Two sealed batteries ride in the middle of a tracked mower, and need a tray. Each is 181 long (fore and aft), 170 across and 77 high as it lies, and weighs 6.5 kg. They lie side by side with their undersides at z = 253 above the ground. The poles face outward, and their rubber boots begin at z = 308.

The tray hangs from the front face of a cross tube at y = -317, which spans z = 250 to 330. A hold-down bar crosses the batteries at y = -262. It is drawn down by 6 mm rods at x = ±189.5, on 30 mm spacers that must stand at z = 304.

Below, the raised mower deck comes up to z = 244. An engine support reaches back to y = -123, and motor housings start at x = ±205. The brakes on their inner ends reach in to x = ±181, from z = 320 up. Bumps reach 3 g; mud and rain get in. We build 400 a year.

At 3 g the batteries press down with 13 × 9.81 × 3 = 383 N, 93 mm ahead of the only support. A flat shelf would be limp, so I fold a trough from 2 mm S235. The floor, two side walls and two outward flanges work as one section, at about 5 MPa.

Inside it is 349 wide and 187 long, which leaves 3 mm of play round each battery. The walls stop at z = 304: that clears the pole boots by 4 mm and puts the flanges where the spacers need them. Each flange is 26 wide with a 6.6 hole for its rod, and passes 16 mm under the motor's brake.

A front lip rises 27 above the floor and stops the batteries sliding forward. Its corners stay open, so water drains and no corner needs welding. The rear is open too, because the cross tube closes it.

The underside lies at z = 251, 7 mm over the raised deck. Laser cutting and five bends make it without tooling.

CAD program (CadQuery, mm):

```python
"""Battery tray. Open at the rear, where it is welded to the rear member; its flanges take the clamp's rods."""

import cadquery as cq

SIDES = (-1, 1)  # left, right
LIGHT = 2
FRAME_REAR = -357
M6_HOLE = 6.6
MEMBER_W = 40
MEMBER_FRONT = FRAME_REAR + MEMBER_W
BATTERY_SIZE = (181, 77, 170)
BATTERY_Z = 253
BATTERY_PLAY = 3
CLAMP_SPACER = (12, 6.4, 30)
CLAMP_GAP = 4
TRAY_LIP = 280
TRAY_FLANGE = 26
CLAMP_Y = -262
CLAMP_W = 22
TRAY_HALF, TRAY_FRONT = BATTERY_SIZE[2] + 1.5 * BATTERY_PLAY, MEMBER_FRONT + BATTERY_SIZE[0] + 2 * BATTERY_PLAY  # inside
BATTERY_Y, CLAMP_Z, CLAMP_X = (MEMBER_FRONT + TRAY_FRONT) / 2, BATTERY_Z + BATTERY_SIZE[1] + CLAMP_GAP, TRAY_HALF + TRAY_FLANGE - CLAMP_W / 2
TRAY_TOP = CLAMP_Z - CLAMP_SPACER[2]

INNER_R, OUTER_R = LIGHT, 2 * LIGHT  # of the bends
side, floor, front = TRAY_HALF + LIGHT, BATTERY_Z - LIGHT, TRAY_FRONT + LIGHT  # outside

# floor, sides and flanges
channel = (
    cq.Workplane("XZ", origin=(0, MEMBER_FRONT, 0))
    .moveTo(0, floor)
    .lineTo(side - OUTER_R, floor)
    .tangentArcPoint((OUTER_R, OUTER_R))
    .lineTo(side, TRAY_TOP - LIGHT - INNER_R)
    .tangentArcPoint((INNER_R, INNER_R))
    .lineTo(TRAY_HALF + TRAY_FLANGE, TRAY_TOP - LIGHT)
    .lineTo(TRAY_HALF + TRAY_FLANGE, TRAY_TOP)
    .lineTo(TRAY_HALF + OUTER_R, TRAY_TOP)
    .tangentArcPoint((-OUTER_R, -OUTER_R))
    .lineTo(TRAY_HALF, BATTERY_Z + INNER_R)
    .tangentArcPoint((-INNER_R, -INNER_R))
    .lineTo(0, BATTERY_Z)
    .close()
    .extrude(-(TRAY_FRONT - MEMBER_FRONT - 2 * LIGHT))
    .mirror("YZ", union=True)
)

# front lip
lip = (
    cq.Workplane("YZ")
    .moveTo(BATTERY_Y, floor)
    .lineTo(front - OUTER_R, floor)
    .tangentArcPoint((OUTER_R, OUTER_R))
    .lineTo(front, TRAY_LIP)
    .lineTo(TRAY_FRONT, TRAY_LIP)
    .lineTo(TRAY_FRONT, BATTERY_Z + INNER_R)
    .tangentArcPoint((-INNER_R, -INNER_R))
    .lineTo(BATTERY_Y, BATTERY_Z)
    .close()
    .extrude(TRAY_HALF - 2 * LIGHT, both=True)
)

# holes for the clamp's rods
holes = (
    cq.Workplane("XY", origin=(0, 0, TRAY_TOP))
    .pushPoints([(s * CLAMP_X, CLAMP_Y) for s in SIDES])
    .circle(M6_HOLE / 2)
    .extrude(-LIGHT)
)

result = channel.union(lip).cut(holes)
```
